- Covers the top of a robot's column and carries its camera head.
- Datum: head's pan axis (x 0, y 0, rearward positive), top end of the column (z 0).
- Neck drum on top: 100 mm across, four M4 screws from below on a 92 mm circle at 45 degrees.
- Side caps: inner faces at x ±60, from y −53 to +55, rear inner corners rounded by 3.5 mm, tops at z 16. Each has a ledge from x 45 to 60 and y −46 to +48, top at z 11, tapped M4 at x 52, y −39 and +41.
- Behind y 55 the cap also covers a sheet housing 184 mm wide that ends at y 137.
- Front edge: three spare M3 holes at x 0 and ±38, z 6, blanked by countersunk screws 6 mm long.
- Load: a 2 kg head, and a careless push of 100 N, 140 mm above the cap.
- Seen from all sides. 40 a year.

The side caps set the plan: a tongue 119.6 mm wide between them, broadening to 184 behind. I mill it from a 6061 block in three set-ups, 16 mm high so that its top runs level with theirs.

From below, the front part is hollowed to a 5 mm top. The pocket runs out through both sides, so the cap drops over the ledges and rests on them. It also gives the neck's screw heads 11 mm of room. The rear part only covers, so its top is 3 mm inside 4 mm walls.

The push makes 14 N m, or about 215 N on each pair of neck screws, 65 mm apart. Each screw then bends the top with 108 N over the 19.5 mm to its ledge screw. On a strip 30 mm wide that is 2,100 / 125 = 17 MPa. A push along a diagonal of the screws is worse: it puts 14,000 / 92 = 152 N on one screw, and 24 MPa in the strip. 6061-T6 yields at about 240.

A 64 mm hole lies under the neck, and three M3 holes are tapped in the front edge.

The part in CadQuery (millimetres):

```python
"""Centre cap, in the robot's coordinates: the head's pan axis stands at x 0, y -25, and the column's top end lies at z 1210."""

import cadquery as cq

DECK_Z = (207, 213)
COLUMN_X, COLUMN_Y, COLUMN_Z, COLUMN_BACK, CAP_H, CAP_TOP = (60, 92), (-78, 30), (DECK_Z[1], 1210), 112, 16, 5
CUTTER_R = 6.5  # inside corners that a 12 mm end mill leaves
NECK_Y = -25
NECK_D0 = 100
SIDES = (1, -1)

CLEARANCE = {3: 3.4, 4: 4.5, 5: 5.5, 6: 6.6, 8: 9}
SINK = 2.24

INSIDE, OUTSIDE = COLUMN_X
FACE_Y, BACK_Y = COLUMN_Y
CAP_Z = (COLUMN_Z[1], COLUMN_Z[1] + CAP_H)
CENTRE_CAP_SCREWS = [(s * 52, y) for s in SIDES for y in (-64, 16)]
CAP_PLUGS = [(x, 0) for x in (-38, 0, 38)]

inside, rear = INSIDE - 0.2, (BACK_Y + 0.3, COLUMN_BACK)
corner_r = 3

cap = (
    cq.Workplane("XY", origin=(0, 0, CAP_Z[0]))
    .moveTo(0, FACE_Y)
    .lineTo(inside, FACE_Y)
    .lineTo(inside, rear[0] - corner_r)
    .tangentArcPoint((corner_r, corner_r))
    .lineTo(OUTSIDE, rear[0])
    .lineTo(OUTSIDE, rear[1] - corner_r)
    .tangentArcPoint((-corner_r, corner_r))
    .lineTo(0, rear[1])
    .mirrorY()
    .extrude(CAP_H)
)

# The front pocket is open at both sides
front_y = (FACE_Y + 5, BACK_Y - 4)
front_pocket = cq.Workplane("XY", origin=(0, sum(front_y) / 2, CAP_Z[0])).box(
    2 * OUTSIDE, front_y[1] - front_y[0], CAP_H - CAP_TOP, centered=(True, True, False)
)
rear_pocket = (
    cq.Workplane("XY", origin=(0, sum(rear) / 2, CAP_Z[0]))
    .box(2 * (OUTSIDE - 4), rear[1] - rear[0] - 8, CAP_H - 3, centered=(True, True, False))
    .edges("|Z")
    .fillet(CUTTER_R)
)
cap = cap.cut(front_pocket).cut(rear_pocket)

# Neck bore and its screws
cap = (
    cap.copyWorkplane(cq.Workplane("XY", origin=(0, NECK_Y, CAP_Z[1])))
    .pushPoints([(0, 0)])
    .hole(64)
    .polarArray((NECK_D0 - 8) / 2, 45, 360, 4)
    .hole(CLEARANCE[4])
)

# Countersunk screws into the column
cap = (
    cap.copyWorkplane(cq.Workplane("XY", origin=(0, 0, CAP_Z[1])))
    .pushPoints(CENTRE_CAP_SCREWS)
    .cskHole(CLEARANCE[4], SINK * 4, 90)
)

# Threads for the plugs in the front wall
cap = (
    cap.copyWorkplane(cq.Workplane("XZ", origin=(0, FACE_Y, CAP_Z[0] + 6)))
    .pushPoints(CAP_PLUGS)
    .cskHole(3, SINK * 3, 90, depth=6.5)
)

result = cap
```
